- Carries the fan's exhaust to slots in the left side wall of a robot vacuum. 50,000 a year.
- Datum: centre of the fan's outlet; x outboard, y forward, z down.
- Outlet: 22 x 15 mm outside, blowing outboard and rearward at 45 degrees. The fan sits on rubber. A stretched rubber boot joins it to this duct, which needs the same outside there.
- Slots: nine, 2.5 mm wide at 4 mm pitch, centred from y -71.4 to -39.4, in a round wall of 172.3 mm inner radius about (-77.8, -1.4).
- In the way: the wheel housing, x 27.9 to 61.4 for y above -50.4; the bin's bulkhead at y -77.9, which ends at x 35; below, the flat roof of the main roller's chamber at z 7.6, for x up to 15.2 and y below -41.4.
- Chassis bosses for 2.9 mm screws: (-1.8, -20.9) and (57.2, -80.9), tops at z 7.5.
- A flat lid, 1.6 mm thick, is welded on top and ends at z -7.5.

The straight way to the slots is blocked by the wheel housing, so the duct runs rearward inboard of it, then turns outboard between housing and bulkhead. Its bends have centre radii of 14 and 15 mm.

I make it an open ABS channel, 22 mm wide, with a floor of 1.6 mm and walls that the draft thins from 1.6 mm to 1.3 mm at the rim. With the lid it is 15 mm high, so the boot grips fan and duct alike. Inside there are 18.8 x 11.8 = 222 mm².

The slots stretch over more than 34 mm, wider than the channel. Where the housing ends, one wall flares at 30 degrees so that the air reaches all nine. The end follows the round wall with about 0.5 mm of gap. The floor passes 0.1 mm above the roller chamber's roof. Mouldings vary by more, so the two may touch there, which does no harm, as the duct is screwed to the same chassis.

The floor meets the walls in a 0.8 mm radius. Two ears of the floor's thickness rest on the chassis bosses. Floor, walls and ears all draw one way, so the mould needs no slide.

The duct starts 1 mm from the fan's outlet, and the boot bridges that. With a gap of only 0.2 mm the two could touch and pass the fan's hum to the chassis, as mouldings vary by as much and the fan moves on its rubber. The lid must keep the same distance, so I ask its designer to cut it back by 0.8 mm, from 0.2 mm to 1 mm.

The model, in CadQuery:

```python
"""Exhaust duct, drawn about the robot's origin: the fan's outlet is centred at (77.84, 1.44, 31). z points down, so the duct's floor has the greater z."""

import math
import cadquery as cq

SKIN = 3
THIN = 1.6  # floor, walls and ears
DRAFT = 0.6
BOSS_D = 6.2
CLEAR_D = 3.3
RADIUS = 175
FAN_X = 34
FAN_Y = 17
FAN_R = 31
FAN_Z0 = 23.5
FAN_Z1 = 38.5
SNOUT_BEARING, SNOUT_L, EXHAUST_W, EXHAUST_X, EXHAUST_Y = -45, 42, 22, 92.5, -63
FLARE_X, FLARE_ANGLE = 136, 30
SNOUT_GAP = 1  # the fan moves on its rubber, and must not touch the duct
EXHAUST_EARS = [(76, -19.5), (135, -79.5)]


def polar(r, angle, centre=(0, 0)):
    return centre[0] + r * math.cos(math.radians(angle)), centre[1] + r * math.sin(math.radians(angle))


SNOUT_END = polar(SNOUT_L, SNOUT_BEARING, polar(FAN_R - EXHAUST_W / 2, SNOUT_BEARING + 90, (FAN_X, FAN_Y)))


def exhaust_plan(z, less=0.0, gap=SNOUT_GAP):
    """The side duct from the fan's snout; it flares out to the slots in the wall."""
    half, start = EXHAUST_W / 2 - less, polar(gap, SNOUT_BEARING, SNOUT_END)
    knee = start[1] + start[0] - EXHAUST_X
    bend1 = (EXHAUST_X - 14, knee + 14 - 14 * math.sqrt(2))
    bend2 = (EXHAUST_X + 15, EXHAUST_Y + 15)
    flare = (FLARE_X + less * math.tan(math.radians(FLARE_ANGLE / 2)), EXHAUST_Y + half)
    end_x = 190  # beyond the robot's wall
    return (
        cq.Workplane("XY", origin=(0, 0, z))
        .moveTo(*polar(half, 45, start))
        .lineTo(*polar(14 + half, 45, bend1))
        .threePointArc(polar(14 + half, 22.5, bend1), polar(14 + half, 0, bend1))
        .lineTo(*polar(15 - half, 180, bend2))
        .threePointArc(polar(15 - half, 225, bend2), polar(15 - half, 270, bend2))
        .lineTo(*flare)
        .lineTo(end_x, flare[1] + (end_x - flare[0]) * math.tan(math.radians(FLARE_ANGLE)))
        .lineTo(end_x, EXHAUST_Y - half)
        .lineTo(*polar(15 + half, 270, bend2))
        .threePointArc(polar(15 + half, 225, bend2), polar(15 + half, 180, bend2))
        .lineTo(*polar(14 - half, 0, bend1))
        .threePointArc(polar(14 - half, 22.5, bend1), polar(14 - half, 45, bend1))
        .lineTo(*polar(-half, 45, start))
        .close()
        .val()
    )


def prism(z0, z1, less=0.0, gap=SNOUT_GAP, draft=DRAFT):
    """The plan at z0, drawn up to z1. It narrows on the way by the draft, and widens by a negative one."""
    inset = (z0 - z1) * math.tan(math.radians(draft))
    wires = [exhaust_plan(z1, less + inset, gap + inset), exhaust_plan(z0, less, gap)]
    return cq.Workplane(obj=cq.Solid.makeLoft(wires, True))


# The outer end follows the robot's round wall
top = FAN_Z0 + THIN
height = FAN_Z1 - top
end_r = RADIUS - SKIN - 0.2
wall = cq.Solid.makeCone(end_r - height * math.tan(math.radians(DRAFT)), end_r, height, cq.Vector(0, 0, top), cq.Vector(0, 0, 1))
duct = prism(FAN_Z1, top).intersect(cq.Workplane(obj=wall))

ear_d = BOSS_D + 0.8
for at, way in zip(EXHAUST_EARS, (0, 90)):
    ear = (
        cq.Workplane("XY", origin=(0, 0, FAN_Z1 - THIN))
        .center(*polar(2.5, way, at))
        .slot2D(5 + ear_d, ear_d, way)
        .extrude(THIN)
    )
    duct = duct.union(ear)

# The hollow runs out past both ends of the duct
hollow = prism(FAN_Z1 - THIN, FAN_Z0, THIN, -1.8, -DRAFT).faces(">Z").edges().fillet(THIN / 2)
bores = cq.Workplane("XY", origin=(0, 0, 30)).pushPoints(EXHAUST_EARS).circle(CLEAR_D / 2).extrude(10)

result = duct.cut(hollow).cut(bores)
```
